This is the front half of a toy robot's body. It closes over the drive and holds head, arms and legs. Heights are from the floor, widths from the middle, depths forward of the flat seam.

- Rear half: screw wells at (±29.6, 182.2), (±18.5, 138) and (0, 93.5), each ending in a 5.0 mm recess 1.2 deep. The 2.3 mm screws reach 5 mm past the seam.
- Neck: 18 wide, 8 deep, with a groove from 182.6 to 184.55.
- Shoulder hubs: 8.4 mm, height 168; inner collar at 31.55, arm at 35.2.
- Hip hubs: 8.0 mm, height 107; inner collar at 17.4, thigh at 21.
- Gearbox: front 12.8 deep, heights 100 to 173.5, from 9.2 right to 2 left.
- Moving links reach about 20 deep, 10 to 12.5 each side.
- Black trim: 2.44 mm pegs at (±19.1, 166.7) and (0, 160.7).
- Pull on any limb or the head: 90 N. It gets dropped.
- 100,000 a year.

The shell has to trap four hubs and a neck, and still leave a simple mould. I put each opening half in this part, on the seam, so everything draws straight forward without side cores.

ABS is tough enough for drops and takes solvent cement, which the black trim needs. It is injection moulded with 1.8 mm walls. With a plain inside, the raised breastplate, shield and badge would be 3.2, 3.5 and about 4.3 mm thick, and the disc's seat up to 3.3 mm. There the front would sink and the moulding cool slowly, so all four are hollowed from inside to about 1.8 mm; the badge keeps 2.2 mm, and 1.5 mm behind its mark. The breastplate's hollow passes round the panels' pockets, and leaves at least 1.2 mm at its edges. The belt and apron, at 2.5 and 2.2 mm, stay solid. Behind hips and shoulders the wall is 2.8 mm, because the collars pull there with 90 N. At the hip it fills 17.8 to 20.6 mm, which leaves 0.4 mm to the collar and to the thigh.

Five 4.8 mm bosses stand 1.2 mm past the seam and nest in the rear half's recesses, so they locate the halves as well as take the screws. Webs tie the upper four to the walls beside them.

Two 1.2 mm ribs, 5 mm right of the middle, are notched to the gearbox's front, top and bottom. The gearbox needs no screws of its own here. The raised breastplate has pockets for the side panels.

The part in build123d (millimetres):

```python
"""Torso front. It lies on its seam: X runs from the middle to the robot's left, Y up from the floor, Z forward of the seam."""

import math
from bisect import bisect
from functools import cache
from itertools import accumulate
from build123d import *

WALL = 1.8
LIMB_WALL = 2.8  # where a limb's collar bears
DRAFT = 1.0
SKIRT = 2.0  # a skin runs this far past its seam
FAR = 45  # beyond any skin
PILOT_D = 1.85
BOSS_D, BOSS_NEST = 4.8, 1.2  # each boss nests in the end of the other half's screw well
PEG_D = 2.5
RUN = 0.2
CORNER_R = 0.8
SHUT = 3  # lean of a window's edges, where the mould's halves shut on each other
SHOULDER_Z = 168
HIP_Z = 107
GUIDE_Y, GUIDE_D = 12, 3.5  # for the rear half only: a guide rod lies this far behind the hips' axis, and is this thick
CHEST = [(126, 20.5, 18.5, 19), (133, 21.3, 19.5, 20), (137, 23, 21, 20.5), (144, 29, 23.5, 22), (152, 32, 25.5, 23), (161, 32.5, 26.5, 23.5), (170, 31.5, 25, 23), (177, 28, 21, 20.5), (181.5, 23.5, 17, 17), (184.5, 17.5, 13.4, 13.4)]
PELVIS = [(87.3, 4, 3, 3), (88.2, 9, 7, 7), (90.5, 15.5, 11.5, 11.5), (95, 22.8, 16, 16), (101, 25, 19, 19), (110, 26, 20.8, 20.8), (121, 25.3, 21.6, 21.6), (127, 24, 21.8, 21.8), (131, 22.8, 21.2, 21.2)]
CHEST_FULL, PELVIS_FULL = 2.8, 2.35
STUB = [(17, 155, 179.5, 12), (24, 148, 184, 16), (30, 146, 188.5, 18.3), (34.7, 145.5, 191, 19.3)]  # shoulder stub: x, bottom, top, depth
STUB_X = STUB[-1][0]
NECK_Z = CHEST[-1][0]
WAIST_Z, WAIST_STEP = 128.7, 0.6  # the ring above the belt
HIP_FLAT_X = 20.6
HIP_CUT = [(HIP_FLAT_X, 80), (FAR, 80), (FAR, 122), (26.5, 122), (HIP_FLAT_X, 118.5)]
BREASTPLATE = [(0, 146.8), (3.6, 146.8, 1), (7.4, 154.5, 4), (10.3, 161, 9), (7.5, 169.8, 1.6), (22.8, 179.8, 2), (27.8, 171, 10), (29.2, 159, 8), (22.5, 147, 15), (10.8, 141, 5), (5.8, 134.4, 3), (0, 134.4)]
BREASTPLATE_H = 1.4
PLATE_EDGE = 1.2  # least wall at the edges of the breastplate's hollow, which passes close by the panels' pockets
DISC_Z = 160.7
DISC_Y = 27.2
DISC_RING_D = 17
PANEL = [(21.8, 172.4), (14.3, 167.7), (16, 160.8), (24.4, 165.8)]
SHIELD = [(0, 128.4), (13.6, 128.4), (11.8, 114.8), (0, 101.3)]
SHIELD_H = 1.7
APRON = [(0, 124), (13.5, 124), (11.3, 109), (7.7, 95), (0, 92.5)]
BADGE = [(0, 130.6), (3.5, 130.6, 2), (5.8, 127.5, 3), (3.4, 122, 3), (0, 120.4)]
BADGE_MARK, BADGE_Y = [(0, 127.6), (3.2, 128.5), (0, 123.2)], 24.3
BADGE_WALL = 2.2  # leaves 1.5 behind the mark
BELT = [(12, 123.6), (20.3, 124.4), (20.3, 128.6), (12, 128.6)]
BELT_SLOTS, BELT_SLOT_Z = (15.2, 17, 18.8), 126.4
BOX_RIB_X = -5
TORSO_SCREWS = [(29.6, 182.2), (-29.6, 182.2), (18.5, 138), (-18.5, 138), (0, 93.5)]
NECK_KEY_W = 18
NECK_KEY_D = 8
BOX_D = 12.8
BOX_BOTTOM = 100
BOX_TOP = 173.5
HIP_HUB_D = 8
SHOULDER_HUB_D = 8.4


def both_sides(half):
    """A symmetric outline from its right half, which starts and ends on the middle."""
    inner = half[1:-1]
    ends = [p if abs(p[1] - q[1]) > 1e-6 else None for p, q in ((half[0], half[1]), (half[-1], half[-2]))]
    return [p for p in (ends[0], *inner, ends[1], *((-p[0], *p[1:]) for p in inner[::-1])) if p]


def flipped(points):
    return [(-p[0], *p[1:]) for p in points]


def oblong(x0, y0, x1, y1):
    return [(x0, y0), (x1, y0), (x1, y1), (x0, y1)]


def outline(points, r=0, grow=0):
    """A face through corners (x, y) or (x, y, radius), grown all round."""
    if sum(a[0] * b[1] - b[0] * a[1] for a, b in zip(points, points[1:] + points[:1])) < 0:
        points = points[::-1]
    spots, corners = [Vector(*p[:2]) for p in points], []
    for k, p in enumerate(spots):
        a, b = (p - spots[k - 1]).normalized(), (spots[(k + 1) % len(spots)] - p).normalized()
        radius = points[k][2] if len(points[k]) > 2 else r
        p = p + (a + b).cross(Vector(0, 0, 1)) * (grow / (1 + a.dot(b)))
        if radius and a.cross(b).length > 1e-3:
            radius = max(radius + math.copysign(1, a.cross(b).Z) * grow, 0.2)
            turn = math.acos(a.dot(b)) / 2
            reach = radius * math.tan(turn)
            corners.append([p - a * reach, p + (b - a).normalized() * radius * (1 / math.cos(turn) - 1), p + b * reach])
        else:
            corners.append([p])
    edges = []
    for before, corner in zip(corners[-1:] + corners, corners):
        edges.append(Edge.make_line(before[-1], corner[0]))
        if len(corner) == 3:
            edges.append(Edge.make_three_point_arc(*corner))
    return Face(Wire(edges))


def prism(points, z0, z1, draft=0, r=0, grow=0):
    """An outline drawn from z0 to z1; with draft it narrows toward z1."""
    foot = Pos(0, 0, z0) * outline(points, r, grow)
    if not draft:
        return Solid.extrude(foot, (0, 0, z1 - z0))
    top = Pos(0, 0, z1) * outline(points, r, grow - abs(z1 - z0) * math.tan(math.radians(draft)))
    return Solid.make_loft([foot.outer_wire(), top.outer_wire()], ruled=True)


def post(x, y, d, z0, z1, draft=0):
    """A round post or hole, d across at z0; with draft it narrows toward z1."""
    plane = Plane((x, y, z0), x_dir=(0.6, 0.8, 0), z_dir=(0, 0, z1 - z0))
    if not draft:
        return Solid.make_cylinder(d / 2, abs(z1 - z0), plane)
    return Solid.make_cone(d / 2, d / 2 - abs(z1 - z0) * math.tan(math.radians(draft)), abs(z1 - z0), plane)


def turned(profile, at=(0, 0), angle=0):
    """A round body from corners (along, radius, blend). Its axis lies in the seam, through at, angle from X."""
    face = Rot(-90, 0, 0) * outline(profile)
    return Pos(*at) * Rot(0, 0, angle) * Solid.revolve(face, 360, Axis.X)


def upright(profile, x=0, y=0):
    """A round body along Z from corners (radius, z, blend)."""
    return Pos(x, y) * Solid.revolve(Rot(90, 0, 0) * outline(profile), 360, Axis.Z)


def arch(a, b, depth, full, tilt):
    """One rib of a skin, from a over the given depth to b. full: 2 is an ellipse, 3 fuller."""
    half, lean = (b - a).length / 2, math.tan(math.radians(2 * DRAFT))
    along = (b - a).normalized()
    up = Vector(0, 0, 1) + tilt
    turns = [k * math.pi / 200 for k in range(201)]
    rises = [abs(math.sin(t)) ** (2 / full) * depth for t in turns]
    flat = [(-half - lean * SKIRT, -SKIRT), *((-(half - lean * h) * math.copysign(abs(math.cos(t)) ** (2 / full), math.cos(t)), h) for t, h in zip(turns, rises)), (half + lean * SKIRT, -SKIRT)]
    fine = [(a + b) / 2 + along * s + up * h for s, h in flat]
    run = [0, *accumulate((q - p).length for p, q in zip(fine, fine[1:]))]
    spots = [(bisect(run, s := run[-1] * k / 14) - 1, s) for k in range(1, 14)]
    points = [fine[0], *(fine[i] + (fine[i + 1] - fine[i]) * ((s - run[i]) / (run[i + 1] - run[i])) for i, s in spots), fine[-1]]
    ways = [(along * lean + up * way).normalized() * (run[-1] / 14) for way in (1, -1)]
    return Wire([Edge.make_spline(points, ways, parameters=list(range(15)), scale=False), Edge.make_line(fine[-1], fine[0])])


def flowing(ribs, count):
    """Ribs at even steps, on curves that pass through the given ones and never overshoot them."""
    steps = [max(math.dist(a[:2], b[:2]), math.dist(a[2:4], b[2:4]), abs(a[4] - b[4])) for a, b in zip(ribs, ribs[1:])]
    rates = [[(v - u) / h for u, v in zip(a, b)] for a, b, h in zip(ribs, ribs[1:], steps)]
    slopes = [rates[0], *([2 * p * q / (p + q) if p * q > 0 else 0 for p, q in zip(a, b)] for a, b in zip(rates, rates[1:])), rates[-1]]
    out = []
    for i in range(count):
        s, k = i * sum(steps) / (count - 1), 0
        while k < len(steps) - 1 and s > steps[k]:
            s, k = s - steps[k], k + 1
        t, h = s / steps[k], steps[k]
        out.append([(1 + 2 * t) * (1 - t) ** 2 * a + t * (1 - t) ** 2 * h * p + t * t * (3 - 2 * t) * b + t * t * (t - 1) * h * q for a, b, p, q in zip(ribs[k], ribs[k + 1], slopes[k], slopes[k + 1])])
    return out


@cache
def hull(ribs, full, inset=0, count=18):
    """A smooth half body through ribs (x0, y0, x1, y1, depth), or the same one inset. Its end faces lean by the draft."""
    rows, wires = [(Vector(*r[:2]), Vector(*r[2:4]), r[4]) for r in flowing(ribs, count)], []
    for k, (a, b, depth) in enumerate(rows):
        before, after = rows[max(k - 1, 0)], rows[min(k + 1, count - 1)]
        run = (after[0] + after[1] - before[0] - before[1]) / 2
        ahead = (b - a).cross(Vector(0, 0, 1)).normalized()
        way = math.copysign(1, ahead.dot(run))
        ahead, slope = ahead * way, (after[2] - before[2]) / abs(ahead.dot(run))
        in_a, in_b = ((after[i] - before[i]).normalized().cross(Vector(0, 0, (2 * i - 1) * way)) * inset for i in (0, 1))
        depth += slope * ahead.dot(in_a + in_b) / 2 - inset * math.hypot(1, slope)
        wires.append(arch(a + in_a, b + in_b, depth, full, ahead * math.tan(math.radians(DRAFT)) * (1 - 2 * k / (count - 1))))
    return Solid.make_loft(wires)


def below(level=0):
    """All that lies on the other side of a seam."""
    return Solid.make_box(600, 600, FAR, Plane((-300, -300, level - FAR)))


def beyond(at, angle, draft=DRAFT):
    """What lies past a drafted wall, which stands on the seam at a point, reaches 100 to each side and faces the given angle."""
    return Pos(*at) * Rot(0, 0, angle) * Rot(0, -draft, 0) * Solid.make_box(100, 200, 120, Plane((0, -100, -60)))


def raised(body, points, height, r=0, grow=0, bevel=0, draft=0):
    """A panel of the given outline that stands proud of a skin."""
    panel = (Pos(0, 0, height) * body) & prism(points, 2.5, FAR, draft, r=r, grow=grow)
    if bevel:
        top = max((f for f in panel.faces() if f.normal_at().Z > 0.3), key=lambda f: f.area)
        panel = panel.chamfer(bevel, None, top.edges())
    return panel


def bosses(places):
    """Screw bosses that reach from the wall to just past the seam."""
    edge = 0.3 - BOSS_NEST
    return [post(x, y, BOSS_D, edge, FAR, -0.5) + post(x, y, BOSS_D, edge, -BOSS_NEST, 45) - post(x, y, PILOT_D + 0.12, -SKIRT, FAR, 0.5) for x, y in places]


def tie(at, angle, width, start):
    """A web that joins a boss to the wall beside it."""
    return Pos(*at) * Rot(0, 0, angle) * prism(oblong(start, -width / 2, 6, width / 2), 0, FAR, -0.5)


def corners(form, low=-FAR, high=300):
    """A half form's edges that stand off its seam, between two heights."""
    return [e for e in form.edges() if (e @ 0.5).Z > 3 and low < (e @ 0.5).Y < high]


def shell(skin, room):
    """A moulding: its outer form less its inner form."""
    with BuildPart() as piece:
        add(skin)
        add(room, mode=Mode.SUBTRACT)
    return piece.part


def chest(rear=False, inset=0):
    return hull(tuple((-w, z, w, z, row[rear]) for z, w, *row in CHEST), CHEST_FULL, inset, 20)


def pelvis(rear=False, inset=0):
    return hull(tuple((-w, z, w, z, row[rear]) for z, w, *row in PELVIS), PELVIS_FULL, inset, 20)


def stubs(inset=0):
    body = hull(tuple((x, z0, x, z1, depth) for x, z0, z1, depth in STUB), 2.1, inset, 8)
    if inset:
        body -= beyond((STUB_X - inset, SHOULDER_Z), 0)
        body = body.fillet(CORNER_R, max(corners(body), key=lambda e: e.center().X).edges())
    return [body, body.mirror(Plane.YZ)]


def torso_skin(rear):
    with BuildPart() as skin:
        add(pelvis(rear))
        add(beyond((0, WAIST_Z), 90) - Pos(0, 0.3) * pelvis(rear, WAIST_STEP), mode=Mode.SUBTRACT)
        if rear:
            # Lugs in which the guide rod's slot ends
            add(Rot(0, 90, 0) * post(-GUIDE_Y, HIP_Z, GUIDE_D + 4.7, -HIP_FLAT_X - 1, HIP_FLAT_X + 1))
        add([prism(side, -SKIRT - 1, FAR, -0.6) for side in (HIP_CUT, flipped(HIP_CUT))], mode=Mode.SUBTRACT)
        add(chest(rear))
        add(stubs())
    return skin.part


def torso_room(rear):
    """The inside of either half, with the openings for neck, shoulders and hips."""
    with BuildPart() as room:
        add(pelvis(rear, WALL) - beyond((0, PELVIS[-1][0] - WALL), 90))
        fillet(corners(room, low=HIP_Z), CORNER_R)
        add([prism(side, -SKIRT - 1, FAR, -0.6, grow=WALL) for side in (HIP_CUT, flipped(HIP_CUT))], mode=Mode.SUBTRACT)
        add(chest(rear, WALL) - beyond((0, NECK_Z - WALL), 90))
        add(stubs(WALL))
        # Pads behind the shoulders and hips
        for x, z, reach in ((STUB_X, SHOULDER_Z, 9), (HIP_FLAT_X, HIP_Z, 8)):
            pad = oblong(x - LIMB_WALL, z - reach, x - 1, z + reach)
            add([prism(side, 0, FAR, -DRAFT) for side in (pad, flipped(pad))], mode=Mode.SUBTRACT)
        add(below())
        add(prism(oblong(-NECK_KEY_W / 2, NECK_Z - 5, NECK_KEY_W / 2, NECK_Z + 5), NECK_KEY_D + 0.05, -1, -SHUT, grow=-0.09))
        add(turned(oblong(-FAR, 0, FAR, (SHOULDER_HUB_D + 2 * RUN) / 2), (0, SHOULDER_Z)))
        add(turned(oblong(-FAR, 0, FAR, (HIP_HUB_D + 2 * RUN) / 2), (0, HIP_Z)))
    return room.part


def panel_peg(side):
    return side * sum(p[0] for p in PANEL) / 4, sum(p[1] for p in PANEL) / 4


@cache
def torso_front_forms():
    with BuildPart() as skin:
        add(torso_skin(False))
        # Breastplate, with pockets for the panels and a ring round the disc
        plate = raised(chest(), both_sides(BREASTPLATE), BREASTPLATE_H, bevel=0.9)
        add(plate.cut(*(prism(side, 0, FAR, r=0.6, grow=0.7) for side in (PANEL, flipped(PANEL)))))
        add(upright([(0, 25), (DISC_RING_D / 2 + 1, 25), (DISC_RING_D / 2 - 2, DISC_Y), (0, DISC_Y)], 0, DISC_Z))
        # Apron, belt, shield and badge
        add(raised(pelvis(), both_sides(APRON), 0.4))
        for side in (1, -1):
            belt = raised(pelvis(), [(side * x, z) for x, z in BELT], 0.7, r=0.4)
            add(belt.cut(*(prism(oblong(side * x - 0.4, BELT_SLOT_Z - 1.4, side * x + 0.4, BELT_SLOT_Z + 1.4), 0, FAR) for x in BELT_SLOTS)))
        add(raised(pelvis(), both_sides(SHIELD), SHIELD_H, bevel=1.1))
        add(prism(both_sides(BADGE), BADGE_Y - 3.8, BADGE_Y, 8, grow=0.3))
        add(prism(both_sides(BADGE_MARK), BADGE_Y + 0.5, BADGE_Y - 0.7, 25, r=0.3, grow=0.3), mode=Mode.SUBTRACT)
    with BuildPart() as room:
        add(torso_room(False))
        # Hollows behind breastplate, shield, badge and disc, so that the front doesn't sink; the panels' pockets keep their floors
        hollow = raised(chest(inset=WALL), both_sides(BREASTPLATE), BREASTPLATE_H, grow=-PLATE_EDGE, draft=0.5)
        add(hollow.cut(*(prism(side, 0, FAR, -0.5, r=0.6, grow=0.7 + PLATE_EDGE) for side in (PANEL, flipped(PANEL)))))
        add(raised(pelvis(inset=WALL), both_sides(SHIELD), SHIELD_H, grow=-WALL, draft=0.5))
        add(prism(both_sides(BADGE), 12, BADGE_Y - BADGE_WALL, DRAFT, grow=-WALL))
        add(post(0, DISC_Z, DISC_RING_D - 5, 15, DISC_Y - WALL, DRAFT))
        add(bosses(TORSO_SCREWS), mode=Mode.SUBTRACT)
        add([tie(at, angle, 3.8, 1.1) for at, angle in zip(TORSO_SCREWS, (0, 180, -22, 202))], mode=Mode.SUBTRACT)
        # Ribs that hold the gearbox by its front, top and bottom
        ribs = [prism(oblong(BOX_RIB_X - 0.6, z0, BOX_RIB_X + 0.6, z1), 5, FAR, -0.5) for z0, z1 in ((BOX_BOTTOM - 2.5, BOX_BOTTOM + 12), (BOX_TOP - 8, BOX_TOP + 2.5))]
        add([rib - prism(oblong(-10, BOX_BOTTOM, 10, BOX_TOP), BOX_D, 0, -DRAFT) for rib in ribs], mode=Mode.SUBTRACT)
        add([post(x, z, PEG_D, 15, FAR) for x, z in (panel_peg(1), panel_peg(-1), (0, DISC_Z))])
    return skin.part, room.part


result = shell(*torso_front_forms())
```
